This member ties the two side channels of a drone frame together and carries the deck under the batteries. We need 600 a year, four for each aircraft, and one design must serve all four places.

From its centre: the channels' webs stand at ±162 mm, their flanges reach inward to ±139.6, and the room between the flanges is 63.85 mm high. Two M5 screws enter each end at heights ±12. Deck and skin lie above and below, 69.85 mm apart, with M5 screws at ±19, ±33, ±60 and ±125 across. Round cable sockets, 26 mm in diameter, pass through at 0 and ±85 and are held by M4 screws at heights ±29.5. Signal leads run through as far out as 138 mm.

Two 10 kg batteries at 3 g put about 600 N on the upper edge, spread along it.

Sockets and leads need nearly the whole width, so the member becomes a frame round one window, 280 x 48 mm. It is milled from 10 mm 6061-T6 plate, its edge holes are tapped in a jig, and it is anodised.

That leaves chords 10.9 mm high. If the upper one takes the whole 600 N between built-in ends, it sees 600 x 280 / 12 = 14 N m. Over 10 x 10.9² / 6 = 198 mm³ this is 71 MPa, and at most 141 MPa where an M5 hole takes half the thickness. The alloy yields at about 240.

The ends step down to 63.45 mm to enter the channels with 0.2 mm to spare at top and bottom, and the inner corners of the step are rounded to 8 mm. Every member carries all the holes, used or not, so one program and one jig serve all four places.

CAD program (build123d, mm):

```python
"""Cross member."""

from build123d import *

BEAM_H, BEAM_W, BEAM_T = 69.85, 25.4, 3  # stock channel, open to the inside
BEAM_Y = 165
HALF_H = BEAM_H / 2
MEMBER_T = 10
MEMBER_SCREW_Z = 12
MEMBER_WINDOW = (280, 48)
END_DECK_Y = (-125, -60, 60, 125)
TONGUE_SCREW_Y = (19, 33)
ARM_SOCKET_Y = 85
ARM_SOCKET_SCREW = 29.5
PITCH = {3: 0.5, 4: 0.7, 5: 0.8, 6: 1, 8: 1.25}
UP = (0, 0, 1)
HIGH = (Align.CENTER, Align.CENTER, Align.MAX)


def at(point, way=UP):
    """A place on a face; its z points out of the material."""
    return Plane(origin=point, z_dir=way).location


def drill(d, depth, places):
    with Locations(*places):
        Cylinder(d / 2, depth, align=HIGH, mode=Mode.SUBTRACT)


def tap(d, depth, places, blind=True):
    drill(d, depth, places)
    if blind:
        drill(d - PITCH[d], depth + 3 * PITCH[d], places)


def both(values):
    return [sign * v for v in values for sign in (-1, 1)]


def corners(sketch, test):
    return [v for v in sketch.vertices() if test(v.X, v.Y)]


def member_outline():
    """Full height between the beams; the ends enter the channels. The frame's y and z are the sketch's x and y."""
    end, tongue, step = BEAM_Y - BEAM_T, HALF_H - BEAM_T - 0.2, BEAM_Y - BEAM_W - 3
    quarter = [(end, tongue - 1), (end - 1, tongue), (step, tongue), (step - 7, HALF_H)]
    half = quarter + [(-x, y) for x, y in quarter[::-1]]
    with BuildSketch() as outline:
        Polygon(*half, *[(-x, -y) for x, y in half], align=None)
        fillet(corners(outline, lambda x, y: abs(abs(x) - step) < 0.1), 8)
    return outline.sketch


def member_ends():
    return [at((s * (BEAM_Y - BEAM_T), z, 0), (s, 0, 0)) for s in (-1, 1) for z in both([MEMBER_SCREW_Z])]


with BuildPart() as member:
    extrude(member_outline(), amount=MEMBER_T / 2, both=True)
    with BuildSketch():
        RectangleRounded(*MEMBER_WINDOW, 10)
    extrude(amount=MEMBER_T, both=True, mode=Mode.SUBTRACT)
    tap(5, 12, member_ends())
    tap(5, HALF_H - MEMBER_WINDOW[1] / 2, [at((y, s * HALF_H, 0), (0, s, 0)) for y in (*END_DECK_Y, *both(TONGUE_SCREW_Y)) for s in (-1, 1)], blind=False)
    tap(4, MEMBER_T, [at((y, z, MEMBER_T / 2)) for y in (0, *both([ARM_SOCKET_Y])) for z in both([ARM_SOCKET_SCREW])], blind=False)

result = member.part
```
